Needed: a fixed support for the compression spring that raises a tug's towing pin.

Origin: the pin's axis, at the height where the spring stands; -y points forward.
- The spring is 36 mm outside and 31 mm inside. It pushes down with 41 N when the pin is up, and 87 N when it is down.
- An M8 screw with a 30 mm washer, on the pin's axis, centres the spring.
- The supporting wall has its front face at y = -60. It ends 25 mm above the origin and has two M5 threads at x = ±22, z = 37.
- The same wall has a guide slot for a moving tongue from x = 43 outward; keep it free.
- A gearmotor's flange on the wall's front begins at z = 61.
- The seat must come off from the front, to change the spring.
- One per tug, 50 a year.

The wall ends above the spring's foot, so the support can hang on the wall's front and pass beneath it. An angle does this: an upright leg on the wall and a shelf running back under the pin. It is 4 mm S235, laser-cut, folded once and zinc plated.

The shelf reaches 22 mm past the axis and carries the whole 36 mm spring. A 9 mm hole on the axis takes the centring screw. The leg rises to z = 48, which gives the M5 holes 11 mm of edge and stays 13 mm under the gearmotor. Two screws from the front release the seat with its spring.

A width of 70 mm keeps the leg 8 mm from the guide slot. With the pin down, the shelf bends at the fold by 87 x 62 / (70 x 4² / 6) = 29 MPa and, with the leg's own bending below its screws, gives about 0.25 mm under the spring and tilts by 0.3°, so the spring still stands square.

The model, in build123d:

```python
"""Spring seat. z = 0 is the face that the spring stands on."""

import math
from build123d import *

PIN_Y = 300
FLOOR_T = 4
BRIDGE = (240, 595)
SEAT_Z, SEAT_W, SEAT_SCREW_X, SEAT_SCREW_Z = 100, 70, 22, 137
CLEAR = {3: 3.4, 4: 4.5, 5: 5.5, 6: 6.6, 8: 9, 10: 11}  # clearance holes
X, Y, Z = (1, 0, 0), (0, 1, 0), (0, 0, 1)
LEFT, FRONT, DOWN = (-1, 0, 0), (0, -1, 0), (0, 0, -1)
TURN = {X: (0, 90, 0), LEFT: (0, -90, 0), Y: (-90, 0, 0), FRONT: (90, 0, 0), Z: (0, 0, 0), DOWN: (180, 0, 0)}
SIDES = (-1, 1)
CUT = Mode.SUBTRACT


def holes(d, spots, way=Z, length=60):
    """Holes through the piece in work, each centred on its spot."""
    with Locations(*spots):
        Cylinder(d / 2, length, rotation=TURN[way], mode=CUT)


def band(start, heading, moves, t, plane):
    """The section of a strip t thick. Its middle runs from start: a number is a straight, a pair a bend of (degrees to the left, inner radius)."""
    spot, way, flanks = Vector(start), Vector(1, 0).rotate(Axis.Z, heading), ([], [])
    for move in moves:
        left = Vector(-way.Y, way.X)
        ends = [spot + left * (side * t / 2) for side in SIDES]
        if isinstance(move, tuple):
            angle, r = move
            pivot = Axis(spot + left * math.copysign(r + t / 2, angle), Z)
            swing = lambda p, share: pivot.position + (p - pivot.position).rotate(Axis.Z, angle * share)
            for flank, p in zip(flanks, ends):
                flank.append(Edge.make_three_point_arc(p, swing(p, 0.5), swing(p, 1)))
            spot, way = swing(spot, 1), way.rotate(Axis.Z, angle)
        else:
            for flank, p in zip(flanks, ends):
                flank.append(Edge.make_line(p, p + way * move))
            spot += way * move
    caps = [Edge.make_line(flanks[0][k] @ u, flanks[1][k] @ u) for k, u in ((0, 0), (-1, 1))]
    return plane * Face(Wire([caps[0], *flanks[0], caps[1], *flanks[1]]))


def folded(points, t, r, plane):
    """The section of a folded sheet whose middle runs through the points; r is the inner radius, or one for each corner."""
    legs = [Vector(b) - Vector(a) for a, b in zip(points, points[1:])]
    radii = r if isinstance(r, tuple) else (r,) * (len(legs) - 1)
    angles = [math.degrees(math.atan2(a.cross(b).Z, a.dot(b))) for a, b in zip(legs, legs[1:])]
    setbacks = [0, *((q + t / 2) * math.tan(math.radians(abs(a)) / 2) for a, q in zip(angles, radii)), 0]
    moves = []
    for k, leg in enumerate(legs):
        moves += [leg.length - setbacks[k] - setbacks[k + 1], *zip(angles[k:k + 1], radii[k:k + 1])]
    return band(points[0], math.degrees(math.atan2(legs[0].Y, legs[0].X)), moves, t, plane)


leg, screw = BRIDGE[0] - PIN_Y - FLOOR_T / 2, SEAT_SCREW_Z - SEAT_Z
with BuildPart() as seat:
    extrude(folded([(leg, screw + 11), (leg, -FLOOR_T / 2), (22, -FLOOR_T / 2)], FLOOR_T, FLOOR_T, Plane.YZ), SEAT_W / 2, both=True)
    holes(CLEAR[5], [(side * SEAT_SCREW_X, leg, screw) for side in SIDES], Y, 10)
    holes(CLEAR[8], [(0, 0)], length=10)

result = seat.part
```
